- Keeps fingers out of a toothed belt drive that lies open when a site cart is set wide.
- Datum: the motor's axis on an upright plate; y forward, z up, depth from the plate's face.
- Motor pulley: 36 across its flanges, depth 2 to 21.
- Idler: 28 across, at (−57, −26), adjustable ±14 in height, depth up to 21.
- The 15 mm belt leaves downward to a pulley of 68 at (25, −141), and backward under the idler to another at (−435, −141).
- A level deck lies 62 below the axis from y −30 forward, with a notch for the belt.
- Set narrow, the cart's body stands 26 from the plate.
- Fixing: M4 threads in the plate at (−20, 55) and (30, 55).
- Load: a hand leaning on it. Rain and dust.
- 60 a year. It comes off for every belt change.

The nips to cover are at the motor pulley and the idler, and the belt must still leave below. So this is a shallow hood, closed at the front, on top, along the slope over the idler and below, and open only where the belt leaves.

It is 1.5 mm 5052, laser cut and folded. The cover face lies 22.5 mm from the plate, 1.5 clear of the pulley. Its lower edge folds in as a floor 22 deep, which passes 3.5 mm over the deck's rear edge and falls to 79 below the axis at the rear end, so the belt clears it at the idler's lowest setting. The fall also lets rain and grit out.

Without the floor, the underside would be a slot 22.5 mm wide, only some 70 from the motor pulley's nip, where ISO 13857 asks for 850. So the floor runs on over the notch to 5 mm short of the teeth on the belt's front run. Ahead of the belt some 15 by 22 stays open, but from there the way to a nip leads over the pulley and is 150 long, where 120 is asked.

A rear end at y −143 would lie under 90 from the idler's nip, where even an opening 30 square asks for 120. So it stands at y −178, 123 from the nip, and the inside of its top comes down to 50 below the axis there. The opening is 22.5 by 27.5, and the belt passes with 2 mm to spare at either end of the idler's setting. From there the slope runs straight to the top.

Set narrow, the cart's body brings a screw head 0.75 mm into the hood's face, right at the slope's fold. A kink in the slope would pass under it, but its two rims would overlap by some 12 mm in the flat sheet. So a hole 10 wide, cut across the fold, lets the head in with 1.5 mm to spare around it. The hole lies 95 from the idler's nip, where ISO 13857 asks 80 even for a slot of that width.

Behind the deck the plate ends 51 below the axis, which would leave the hood's back open. The plate's designer is asked to bring it down to 80 from y −178 to −32, and to move the front edge of its gap for the tool from −173 to −178, which leaves the tool 8 mm. Only with that does the guard keep fingers out.

The top rim turns up into a tab with both screws, within easy reach, so two screws free the guard. The other rims and the floor end 0.5 mm short of the plate: they don't fight the fit, but a leaning hand soon lands them on it. The corners stay unwelded, as the gaps are narrow. Dark powder coat keeps off the wet cement.

CAD program (CadQuery, mm):

```python
"""Belt guard. A hood over the motor's pulley, the idler and the deck's notch, which the width setting bares.

Drawn in the cart's axes: the motor's axis is at y 205, z 201, and the plate's face at x -97, with depth along +x.
"""

import math
import cadquery as cq

CLEAR = {3: 3.4, 4: 4.5, 5: 5.5, 6: 6.6, 8: 8.4}  # ISO 273 clearance holes
LEAD_IN = 0.5
SIDE_X = -97
INNER_CHEEK = -69
BEARING_AT = 7
PULLEY_W = 19
PULLEY_X = INNER_CHEEK - BEARING_AT - PULLEY_W
GUARD_T, GUARD_X, GUARD_TAB = 1.5, PULLEY_X + PULLEY_W + 1.5, 264  # the face toward the pulleys
GUARD_RIM = [(27, 149), (166, 242), (254, 242), (254, 143)]  # y, z: the folded edges, from the rear end over the top to the front; outward corners only, so that the rims part in the flat
GUARD_FLOOR = [(228, 153), (28, 125)]  # the lower edge, folded in under the belt
HEAD_AT, HEAD_HOLE = (50, 167), (10, 4)  # a screw head on the cart's body; width and depth of the hole across the slope's fold that lets it in
GUARD_HEM = [(231, 143), (231, 154), (228, 154), *GUARD_FLOOR, (27, 125)]  # back from the front rim, with a relief ahead of the floor's fold
GUARD_SCREWS = [(y, 256) for y in (185, 235)]


def at_x(x):
    """Sketch in y, z; depth along +x."""
    return cq.Workplane("YZ", origin=(x, 0, 0))


def fold(a, b):
    """The sheet folded in along the edge from a to b; the level edge also carries the screw tab."""
    t = GUARD_T
    plane = cq.Plane(origin=(0, *b), xDir=(1, 0, 0), normal=(0, a[0] - b[0], a[1] - b[1]))
    section = (
        cq.Workplane(plane)
        .moveTo(GUARD_X, -1)
        .lineTo(GUARD_X, 0)
        .tangentArcPoint((-t, t))
    )
    if a[1] == b[1]:
        top = GUARD_TAB - a[1]
        section = (
            section.lineTo(SIDE_X + 2 * t, t)
            .tangentArcPoint((-2 * t, 2 * t))
            .lineTo(SIDE_X, top)
            .lineTo(SIDE_X + t, top)
            .lineTo(SIDE_X + t, 3 * t)
            .tangentArcPoint((t, -t))
        )
    else:
        section = section.lineTo(SIDE_X + LEAD_IN, t).lineTo(SIDE_X + LEAD_IN, 2 * t)
    return (
        section.lineTo(GUARD_X - t, 2 * t)
        .tangentArcPoint((2 * t, -2 * t))
        .lineTo(GUARD_X + t, -1)
        .close()
        .extrude(math.dist(a, b))
    )


guard = (
    at_x(GUARD_X)
    .polyline(GUARD_RIM + GUARD_HEM)
    .close()
    .extrude(GUARD_T)
    .edges(cq.selectors.NearestToPointSelector((GUARD_X + GUARD_T / 2, *GUARD_HEM[0])))
    .fillet(2)
)
for a, b in [*zip(GUARD_RIM, GUARD_RIM[1:]), GUARD_FLOOR]:
    guard = guard.union(fold(a, b))

guard = guard.cut(at_x(SIDE_X).pushPoints(GUARD_SCREWS).circle(CLEAR[4] / 2).extrude(GUARD_T))
guard = guard.cut(at_x(GUARD_X + GUARD_T).center(*HEAD_AT).circle(HEAD_HOLE[0] / 2).extrude(-HEAD_HOLE[1]))

result = guard
```
